- Job: behind a gas flow meter's window, hide the circuit board, frame the screen, centre it during assembly and shade three infrared touch keys from each other.
- Datum: centre of the board's front face; x right, y up, z towards the window. The board is 65 mm across.
- Display: 48 x 34.6 mm, centred, from z 0.5 to 3.1. Keep 42 x 32 mm in view.
- Keys: sensors at x -8.5, 0 and 8.5, y -20.5, their tops at about z 2. Emitter and detector sit side by side in x and sense a finger through the glass.
- Board screws: M3 x 8 at x ±17, y ±22.5, heads 5.6 x 2.4 mm, driven last, from the front.
- Room: glass starts at z 5.1. A ring of 63 mm bore turns round the part as the cover is screwed on.
- Load: own weight, at -20 to 84 °C.
- Quantity: 3,000 a year.

Screen frame, light shades and screw clearances fit in one injection moulding, which 3,000 a year justifies. PC-ABS stays stiff at 84 °C. The 62 mm rim clears the turning ring by 0.5 mm. Rim and face are both 1.2 mm thick, so they cool evenly, and everything draws along z.

The screws sit 28.2 mm from the centre. A closed 6.4 mm well would reach 28.2 + 3.2 = 31.4 mm, past the 31 mm rim, so four notches open outward instead. Two, diagonally opposite, have 1.2 mm floors that the screws clamp. In the others the heads land on the board, which stays held when the bezel comes off.

Each key looks through a 3.2 mm port in a short tube. A 0.8 mm rib across the port parts emitter from detector. The face is 4.5 mm high, 0.6 mm short of the glass, so little reflected light gets over the rib.

Four ribs centre the display with 0.15 mm of play on each side. They and the tubes stop at z 2.2, above the sensors.

CAD program (CadQuery, mm):

```python
"""Bezel."""

from math import atan2, degrees, hypot, radians, tan
import cadquery as cq

DRAFT = 1
POSTS = [(x, z) for x in (-17, 17) for z in (-22.5, 22.5)]
SCREEN, KEYS, KEY_PORT = (42, 32), [(x, -20.5) for x in (-8.5, 0, 8.5)], 3.2
BOARD_HOLE = 3.2
DISPLAY = (48, 34.6, 2.6)
DISPLAY_PLAY = 0.15
BEZEL_D, BEZEL_H, BEZEL_WALL, BEZEL_WELL, RIB_W, RIB_FOOT = 62, 4.5, 1.2, 6.4, 0.8, 2.2  # its face lies 0.6 behind the glass
BEZEL_POSTS = [POSTS[0], POSTS[3]]


def lean(length, angle=DRAFT):
    return abs(length) * tan(radians(angle))


def bay(post, width):
    """A drafted notch from a post outward."""
    x, y = post
    return (
        cq.Workplane("XY")
        .pushPoints([(1.2 * x, 1.2 * y)])
        .slot2D(0.4 * hypot(x, y) + width, width, degrees(atan2(y, x)))
        .extrude(BEZEL_H, taper=-DRAFT)
    )


under = BEZEL_H - BEZEL_WALL
outside = cq.Solid.makeCone(BEZEL_D / 2, BEZEL_D / 2 - lean(BEZEL_H), BEZEL_H)
inside = cq.Solid.makeCone(BEZEL_D / 2 - BEZEL_WALL, BEZEL_D / 2 - BEZEL_WALL - lean(under), under)
bezel = cq.Workplane(obj=outside).cut(cq.Workplane(obj=inside))
for x, y in POSTS:
    well = cq.Solid.makeCone(
        BEZEL_WELL / 2 + BEZEL_WALL, BEZEL_WELL / 2 + BEZEL_WALL + 0.1, under, cq.Vector(x, y, 0)
    )
    bezel = bezel.union(cq.Workplane(obj=well))
bezel = bezel.intersect(cq.Workplane(obj=outside))

# Four bays clear the screws' heads; two have floors, which hold the bezel.
for post in POSTS:
    bezel = bezel.cut(bay(post, BEZEL_WELL).translate((0, 0, BEZEL_WALL * (post in BEZEL_POSTS))))
bezel = bezel.cut(
    cq.Workplane("XY").pushPoints(BEZEL_POSTS).circle(BOARD_HOLE / 2 + 0.1).extrude(BEZEL_H)
)

# Four ribs locate the display, and a tube shades each key.
x, y = (side / 2 + DISPLAY_PLAY for side in DISPLAY[:2])
foot = cq.Workplane("XY", origin=(0, 0, RIB_FOOT))
bezel = (
    bezel
    .union(
        foot.pushPoints([(x + RIB_W / 2, 0), (-x - RIB_W / 2, 0)])
        .rect(RIB_W, 24)
        .extrude(under - RIB_FOOT)
    )
    .union(
        foot.pushPoints([(0, y + RIB_W / 2), (0, -y - RIB_W / 2)])
        .rect(24, RIB_W)
        .extrude(under - RIB_FOOT)
    )
    .union(foot.pushPoints(KEYS).circle(KEY_PORT / 2 + 1).extrude(under - RIB_FOOT))
)

# A rib across each port parts emitter from detector, and stops the glint of the glass.
ports = (
    cq.Workplane("XY")
    .pushPoints(KEYS)
    .circle(KEY_PORT / 2)
    .extrude(BEZEL_H)
    .cut(cq.Workplane("XY").pushPoints(KEYS).rect(RIB_W, 2 * KEY_PORT).extrude(BEZEL_H))
)
bezel = bezel.cut(ports)

screen = cq.Workplane("XY", origin=(0, 0, under)).rect(*SCREEN).extrude(BEZEL_WALL, taper=-3)
bezel = bezel.cut(screen)

result = bezel
```
